A robot's shoulder motor sits in a round well in an aluminium casting, and most of its length stands out. The ring-shaped gap round it must be closed against spatter and fingers. All sizes are from the motor's axis.

- Motor: 100 mm square, with corners rounded to a radius of 66 mm from the axis. Only its flange, 12 mm thick and down in the well, has these full corners. Behind it each corner is cut back to 34 mm from the centre lines, for an M8 mounting screw that goes in after the motor and whose head ends 3 mm under the casting's face. It is pushed in along the axis after the cover is on, and its sockets stick out at the side.
- Well: 70 mm radius.
- The casting's flat face reaches from the well to radius 99.
- An oil drain plug, M8 with a hexagon socket, lies in that face 88 mm straight below the axis. It leans outward by 18° and must stay open to a key.
- The cover carries no load and need not be oil-tight.
- One per robot, 1,500 a year.

With no load to carry, a flat sheet is enough: 1.9 mm steel, laser-cut in one pass, tumbled and powder coated.

The opening follows the outline of the motor's flange with 1 mm all round. The motor can then slide through after the cover is screwed down, and along the motor's four sides the gap is too narrow for a finger. The cover can't go on afterwards, because the motor's sockets would block it.

At the corners the sheet alone does not close the gap. The motor is cut back there, which leaves four holes about 17 mm square, open to spatter and wide enough for a finger. So four silicone rubber plugs go with each cover, shaped to these corners and grooved for the sheet's edge. All four are alike, and one mould makes them. Each measures 18 mm from the motor to the groove's floor, so it sits squeezed by 0.7 mm, and the groove's lips reach 2 mm over and under the sheet. The lower lip ends 69 mm from the axis, 1 mm inside the well's wall. The plug stands 2 mm above the sheet and goes 2 mm below it, which leaves 1 mm to the screw's head. They are pushed in once the motor's screws are tight.

The outer radius is 97 mm, which stays on the casting's flat face. Eight M4 holes lie on a radius of 86 mm, between well and rim. They start 22.5° off the vertical, so none falls on the drain plug.

For the plug, a notch of 11 mm radius is cut into the rim, centred 91 mm below the axis. That is slightly outside the plug's own centre, because the key comes in at a slant. Ten millimetres of sheet remain between notch and well.

The model of the cover and its four plugs, in CadQuery:

```python
"""Well cover, with its four corner plugs. The motor's axis is z, the casting's face is z = 0, and x points straight down on the robot."""

import math
import cadquery as cq

CLEARANCE = {3: 3.4, 4: 4.5, 5: 5.5, 6: 6.6, 8: 9}
MOTOR_SQUARE, MOTOR_CORNER_R = 100, 66
WELL_COVER_R, WELL_COVER_SHEET, WELL_COVER_NOTCH = 97, 1.9, (11, 91)  # the notch leaves the drain plug free: its radius, and how far out


def motor_outline(grow=0):
    """The motor's flange, grown all round, as thick as the sheet."""
    corner = (MOTOR_SQUARE / math.sqrt(2) - MOTOR_CORNER_R) / (math.sqrt(2) - 1) + grow
    return (
        cq.Workplane("XY")
        .rect(MOTOR_SQUARE + 2 * grow, MOTOR_SQUARE + 2 * grow)
        .extrude(WELL_COVER_SHEET)
        .edges("|Z")
        .fillet(corner)
    )


# The opening lets the motor's flange through. Four rubber plugs close its corners, where the motor is cut back behind the flange.
notch_r, notch_x = WELL_COVER_NOTCH
notch = cq.Workplane("XY").center(notch_x, 0).circle(notch_r).extrude(WELL_COVER_SHEET)
holes = cq.Workplane("XY").polarArray(86, 22.5, 360, 8).circle(CLEARANCE[4] / 2).extrude(WELL_COVER_SHEET)

cover = (
    cq.Workplane("XY")
    .circle(WELL_COVER_R)
    .extrude(WELL_COVER_SHEET)
    .cut(motor_outline(1))
    .cut(notch)
    .cut(holes)
)

result = cover
```
